Ten thousand servo motors a year need a cover over their encoder and plugs, which reach 25.1 mm behind the housing's rear face, with leads looping out to a 35 mm radius. From that face, the cover sits on the rear shield's collar, 75.6 mm across and 2.5 mm high, leaves 0.75 mm for a gasket on the 82 mm crowned square housing, clears the collar's four ears, each with 1 mm fillets at its root and rounded to 2.9 mm about an M3 screw whose head stands on it, on an 80 mm circle 57.5 degrees from level, and is held by M4 x 35 screws in threads on an 84 mm circle 32 degrees from level; keys for mounting screws on a 90 mm circle must pass its corners. A connector foot, 25.8 mm square with four M3 screws on a 20 mm square, sits 41.8 mm above the axis and 16 mm back, over a lead grommet 15.9 mm across with a 17.3 x 1 mm rim; the joint is IP65 and the air inside reaches 120 °C.

A deep shell with a sealed pad on one side suits die casting in A380, with one slide for the pad. The inside tapers by 1.8 degrees and the outside by 0.6, so core and cavity both release.

The mouth is bored to 75.9 mm and seats on the collar, which sets the gasket's gap by metal. Hollows inside clear the shield screws and, by 0.3 mm a side, the ears. But the sharp corners where hollows and mouth meet cut 0.04 mm into the fillets at the ears' roots, and could keep the cover off its seat: after boring, these eight corners must be chamfered by 0.5 mm, which clears the fillets by 0.15 mm. The corner recesses go on past the housing's for the keys, then turn into pockets where the cover screws sit at 24.55 mm above the joint. That is low enough for a 35 mm screw to reach 9.7 mm into the housing.

The pad is milled flat at 41.8 mm for the foot's seal. Its 16 mm hole has a 17.5 x 1 mm step, so the foot traps the grommet's rim. Two ribs inside give metal for the M3 threads. The floor is 3.2 mm thick.

The part in build123d (millimetres):

```python
"""Rear cover.

Z runs along the motor's axis to the rear, from the motor's mounting face: the housing's rear face lies at Z = 180.5, the cover's joint at 181.25. Y is up.
"""

import math
from build123d import *

FRAME = 82
CROWN_R = 125
RECESS_R, RECESS_LEAN = 4.8, 10
EDGE_R = 0.6
DRILL_POINT = 140
PITCH = {2.5: 0.45, 3: 0.5, 4: 0.7, 6: 1, 23: 1}
CORE_DRAFT = 3
POCKET_DRAFT = 4
MOUNT_PCD = 90
JOINT = 0.75
HOUSING_END = 180.5
TIE_PCD, TIE_ANGLE = 84, 32
M4_CLEAR = 4.5
EAR_PCD, EAR_ANGLE = 80, 57.5
EAR_R, EAR_T, EAR_PLAY = 2.9, 2.5, 0.3
EAR_BACK = HOUSING_END + EAR_T
SHIELD_COLLAR_D = 75.6
COVER_START, COVER_CONE_Z, COVER_END = HOUSING_END + JOINT, 214.8, 216.5
COVER_DRAFT, COVER_CONE, COVER_EDGE_R, COVER_BOSS_D, COVER_BOSS_R = 0.6, 15, 3, 55, 1.5
POCKET_Z, POCKET_END, POCKET_SLOPE, POCKET_BLEND, POCKET_R, SHOULDER_R = 208, 14.8, 10, 1.6, 1.2, 2.5
COVER_SEAT_Z = 205.8
COVER_SEAT_D = 8.5
COVER_WALL, COVER_FLOOR, COVER_BORE, COVER_CORE_DRAFT = 2.5, 3.2, 74, 1.8
COVER_MOUTH_D, COVER_MOUTH_END = SHIELD_COLLAR_D + 0.3, EAR_BACK  # it seats on the shield's collar
SWIVEL_Z, PAD_H, PAD_W, PAD_R, PAD_SLOPE, PAD_SUNK, PAD_BLEND = 196.5, 41.8, 26.6, 3.4, 20, 4, 0.8
PAD_HOLE_D, PAD_RIB_R, PAD_RIB_Y, PAD_THREAD, PAD_HOLE = 16, 3.5, 36.8, 6, 6.8
GROMMET_L = 6
GROMMET_RIM = (17.3, 1)
GROMMET_SEAT = 17.5
FOOT_HOLES = 20
ABOVE = (Align.CENTER, Align.CENTER, Align.MIN)


def tan(degrees):
    return math.tan(math.radians(degrees))


def polar(radius, degrees):
    return radius * math.cos(math.radians(degrees)), radius * math.sin(math.radians(degrees))


def four(pcd, degrees):
    """Four places on a circle, mirrored about both axes."""
    return [polar(pcd / 2, a) for a in (degrees, 180 - degrees, 180 + degrees, -degrees)]


TIE_HOLES = four(TIE_PCD, TIE_ANGLE)
EAR_HOLES = four(EAR_PCD, EAR_ANGLE)
FOOT_SCREWS = four(FOOT_HOLES * math.sqrt(2), 45)
PAD = Plane((0, PAD_H, SWIVEL_Z), (0, 0, 1), (0, 1, 0))


def level(z):
    return Plane.XY.offset(z)


def chamfered(corners):
    """Corners (a, b), or (a, b, chamfer), as plain points."""
    points = []
    for k, (a, b, *cut) in enumerate(corners):
        if not cut:
            points.append((a, b))
            continue
        for other in (corners[k - 1], corners[(k + 1) % len(corners)]):
            share = cut[0] / math.dist((a, b), other[:2])
            points.append((a + (other[0] - a) * share, b + (other[1] - b) * share))
    return points


def chamfered_d(corners):
    """Corners (diameter, z, chamfer) as plain points (diameter, z)."""
    return [(2 * r, z) for r, z in chamfered([(d / 2, *rest) for d, *rest in corners])]


def half_section(corners, plane=Plane.XZ):
    """A sketch to revolve, from corners (diameter, z) or (diameter, z, chamfer)."""
    with BuildSketch(plane) as sketch:
        with BuildLine():
            Polyline([(d / 2, z) for d, z in chamfered_d(corners)], close=True)
        make_face()
    return sketch.sketch


def rounded_outline(corners, plane=Plane.XY):
    """A sketch from corners (x, y) or (x, y, radius)."""
    with BuildSketch(plane) as sketch:
        with BuildLine():
            Polyline([c[:2] for c in corners], close=True)
        make_face()
        for x, y, radius in (c for c in corners if len(c) > 2):
            fillet(sketch.vertices().sort_by_distance((x, y, 0))[0], radius)
    return sketch.sketch


def blind_hole(d, depth, core, core_depth):
    """A tapped or reamed hole from z = 0 downward, over its drilled core."""
    with BuildPart() as hole:
        revolve(half_section([(0, 0), (d, 0), (d, -depth), (core, -depth), (core, -core_depth), (0, -core_depth - core / 2 / tan(DRILL_POINT / 2))]), Axis.Z)
    return hole.part


def tapped(d, depth, core_depth):
    return blind_hole(d, depth, d - PITCH[d], core_depth)


def crowned_square():
    with BuildSketch() as sketch:
        Rectangle(2 * FRAME, 2 * FRAME)
        for angle in range(0, 360, 90):
            with Locations(Location((*polar(FRAME / 2 - CROWN_R, angle), 0), angle + 180)):
                Circle(CROWN_R, mode=Mode.INTERSECT)
    return sketch.sketch


RECESS_APEX = polar(MOUNT_PCD / 2 - RECESS_R / math.sin(math.radians(45 + RECESS_LEAN)), 45)[0]


def cone_z(d):
    """Where the cover's coned back lies at a diameter."""
    return COVER_CONE_Z - (d - COVER_BOSS_D) / 2 * tan(COVER_CONE)


def pocket_bulges(wall):
    """What the screws' pockets take of the room inside the cover."""
    inner = lambda y: RECESS_APEX + (RECESS_APEX - y) * tan(RECESS_LEAN) - wall
    end, far = POCKET_END - wall, FRAME / 2 + RECESS_R
    with BuildSketch(level(POCKET_Z - wall)) as sketch:
        add(rounded_outline([(inner(end), end, POCKET_BLEND + wall), (far, end), (far, far), (inner(far), far)]))
        mirror(about=Plane.XZ)
        mirror(about=Plane.YZ)
    return sketch.sketch


def corner_channels():
    """The cover's corner recesses. Each turns round a shoulder at the back and runs on as the pocket for a screw; its blend narrows on the way."""
    outward, down = Vector(*polar(1, -RECESS_LEAN), -tan(POCKET_SLOPE)), Vector(*polar(1, RECESS_LEAN - 90))
    centre = Vector(RECESS_APEX, RECESS_APEX, POCKET_Z + (FRAME / 2 - RECESS_APEX) * tan(POCKET_SLOPE) - SHOULDER_R) + down * SHOULDER_R

    def section(turn):
        (c, s), reach = polar(1, turn), FRAME / 4
        up = Vector(0, 0, s) - down * c
        x, y = polar(reach, up.get_angle(outward))
        return rounded_outline([(0, 0, RECESS_R + (POCKET_BLEND - RECESS_R) * s), (reach, 0), (reach, y), (x, y)], Plane(centre + up * SHOULDER_R, up, up.cross(outward)))

    with BuildPart() as channel:
        extrude(section(0), COVER_END - COVER_START, dir=(0, 0, -1))
        loft([section(turn) for turn in range(0, 91, 18)])
        extrude(section(90), RECESS_APEX, dir=down)
        split(bisect_by=Plane((FRAME / 2, POCKET_END, POCKET_Z), z_dir=(tan(RECESS_LEAN), 1, tan(CORE_DRAFT))))
        fillet(channel.faces().sort_by(Axis.Y)[0].edges(), POCKET_R)
    drafted = channel.part.rotate(Axis((RECESS_APEX, RECESS_APEX, COVER_START), (1, -1, 0)), COVER_DRAFT / polar(1, 45 + RECESS_LEAN)[1])
    pair = [drafted, drafted.mirror(Plane.XZ)]
    return pair + [one.mirror(Plane.YZ) for one in pair]


def cover_skin(stock=0):
    """The outside of the rear cover, with stock on its joint and on its pad."""
    start = COVER_START - stock
    length = COVER_END - start
    with BuildPart() as skin:
        extrude(level(start) * crowned_square(), length, dir=(0, 0, 1), taper=COVER_DRAFT)
        revolve(half_section([(0, start), (2 * FRAME, start), (2 * FRAME, cone_z(2 * FRAME)), (COVER_BOSS_D, COVER_CONE_Z), (COVER_BOSS_D - 1, COVER_END), (0, COVER_END)]),
                Axis.Z, mode=Mode.INTERSECT)
        fillet([e for e in skin.edges() if COVER_SEAT_Z < (e @ 0.5).Z < cone_z(COVER_BORE)], COVER_EDGE_R)
        for z, radius in ((COVER_CONE_Z, COVER_BOSS_R), (COVER_END, EDGE_R)):
            fillet([e for e in skin.edges().filter_by(GeomType.CIRCLE) if abs(e.center().Z - z) < 0.01], radius)
        smooth, channels = skin.part.shell(), corner_channels()
        on = lambda shapes, edge: any(shape.distance_to(edge @ 0.5) < 0.01 for shape in shapes)
        rims = lambda shapes: [e for e in skin.edges() if (e @ 0.5).Z > start + 0.1 and on([smooth], e) and on(shapes, e)]
        add(channels, mode=Mode.SUBTRACT)
        fillet(rims(channels), EDGE_R)
        # Pad for the connector
        grown = PAD_SUNK * tan(PAD_SLOPE)
        with BuildSketch(PAD.offset(-PAD_SUNK)):
            RectangleRounded(PAD_W + 2 * grown, PAD_W + 2 * grown, PAD_R + grown)
        fillet(rims([extrude(amount=PAD_SUNK + stock, taper=PAD_SLOPE)]), PAD_BLEND)
    return skin.part


def cover_room(stock=0):
    """The cored room of the rear cover."""
    start, shoulder, floor = COVER_START - stock, cone_z(COVER_BORE) - COVER_WALL, COVER_END - COVER_FLOOR
    bore = lambda z: COVER_BORE - 2 * (z - COVER_START) * tan(COVER_CORE_DRAFT)
    with BuildPart() as room:
        revolve(half_section([(0, start), (bore(start), start), (bore(shoulder), shoulder, 1.5), (COVER_BOSS_D - 6, floor), (0, floor)]), Axis.Z)
        for bulge in pocket_bulges(COVER_WALL - 0.5).faces():
            extrude(bulge, COVER_END - POCKET_Z, dir=(0, 0, 1), taper=-POCKET_DRAFT, mode=Mode.SUBTRACT)
        # Two ribs take the foot's screws
        with Locations(level(start)), Locations(*[(side * (FOOT_HOLES / 2 + 0.5), PAD_RIB_Y) for side in (-1, 1)]):
            Cone(PAD_RIB_R, PAD_RIB_R + (COVER_END - start) * tan(COVER_CORE_DRAFT), COVER_END - start, align=ABOVE, mode=Mode.SUBTRACT)
        # Pockets over the shield's ears and screws
        for x, y in EAR_HOLES:
            with BuildSketch(level(start)):
                with Locations(Location((x, y, 0), math.degrees(math.atan2(y, x)))), Locations((-EAR_R, 0)):
                    SlotCenterToCenter(2 * EAR_R, 2 * (EAR_R + EAR_PLAY))
            extrude(amount=COVER_SEAT_Z - start, taper=COVER_CORE_DRAFT)
    return room.part


with BuildPart() as cover:
    add(cover_skin())
    add(cover_room(), mode=Mode.SUBTRACT)
    with BuildSketch(level(COVER_START)):
        Circle(COVER_MOUTH_D / 2)
    extrude(amount=COVER_MOUTH_END - COVER_START, mode=Mode.SUBTRACT)
    with Locations(level(COVER_SEAT_Z)), Locations(*TIE_HOLES):
        Cylinder(COVER_SEAT_D / 2, COVER_END - COVER_SEAT_Z, align=ABOVE, mode=Mode.SUBTRACT)
        Hole(M4_CLEAR / 2, COVER_SEAT_Z - COVER_START)
    with Locations(PAD):
        CounterBoreHole(PAD_HOLE_D / 2, GROMMET_SEAT / 2, GROMMET_RIM[1], 2 * GROMMET_L)
        with Locations(*FOOT_SCREWS):
            add(tapped(3, PAD_THREAD, PAD_HOLE), mode=Mode.SUBTRACT)

result = cover.part
```
